Between a gearbox shaft and a wheel axle sits a loose piece that carries torque while the two shafts run slightly out of line. That piece is wanted here.

- Each shaft ends in a steel tenon across its full 34 mm face, 7.95 mm wide and 3.5 mm high. The two tenons stand at right angles.
- Taking the gearbox hub's face, at the foot of its tenon, as datum: the axle's face is 11 mm away, and the tenon tips are 4 mm apart.
- The gearbox tenon has a 14 mm hole through its middle.
- The surrounding bore is 36 mm.
- Torque is up to 35 N m both ways, at 100 rpm. The piece slides on both tenons once each turn.
- It is greased at assembly and then shut in for years.
- Yearly need: 400.

The piece rubs on steel under load with only its first grease, so it is phosphor bronze against the steel tenons. It is also the simplest of the three to replace when worn.

It is a 34 mm disc, 10.2 mm long, with a slot across each face at right angles. The slots are 8 mm wide, which gives the tenons 0.05 mm to slide, and 3.5 mm deep. That leaves a 3.2 mm web between tenon tips 4 mm apart. End clearance is therefore 0.4 mm on each side, so the shafts never push on each other through the disc.

Each tenon engages 3.1 mm with the disc midway, and 2.7 mm once the disc has drifted against the other shaft. On the hollow one, 35 N m spread over two flanks 10.8 mm long at a mean radius of 11.1 mm gives about 47 MPa midway and 54 MPa at worst. The disc has no centre hole, as nothing passes through.

It is turned from bar with chamfered rims, then one slot is milled across each face.

The part in CadQuery (millimetres):

```python
"""Coupling slider. It floats, greased, on the crossed tenons, so the gearbox and the axle need not be in line.
z = 0 is its face toward the gearbox, 0.4 from the hub's face when it floats midway."""

import cadquery as cq

LEAD = 0.5  # lead-in chamfer
COUPLING_D = 34
TENON = (8, 3.5)
SLIDER_WEB = 3.2
SLIDER_L = SLIDER_WEB + 2 * TENON[1]

result = (
    cq.Workplane("XY")
    .circle(COUPLING_D / 2)
    .extrude(SLIDER_L)
    .edges("%CIRCLE")
    .chamfer(LEAD)
    .cut(cq.Workplane("XY").rect(COUPLING_D + 1, TENON[0]).extrude(TENON[1]))
    .cut(
        cq.Workplane("XY")
        .workplane(offset=SLIDER_L - TENON[1])
        .rect(TENON[0], COUPLING_D + 1)
        .extrude(TENON[1])
    )
)
```
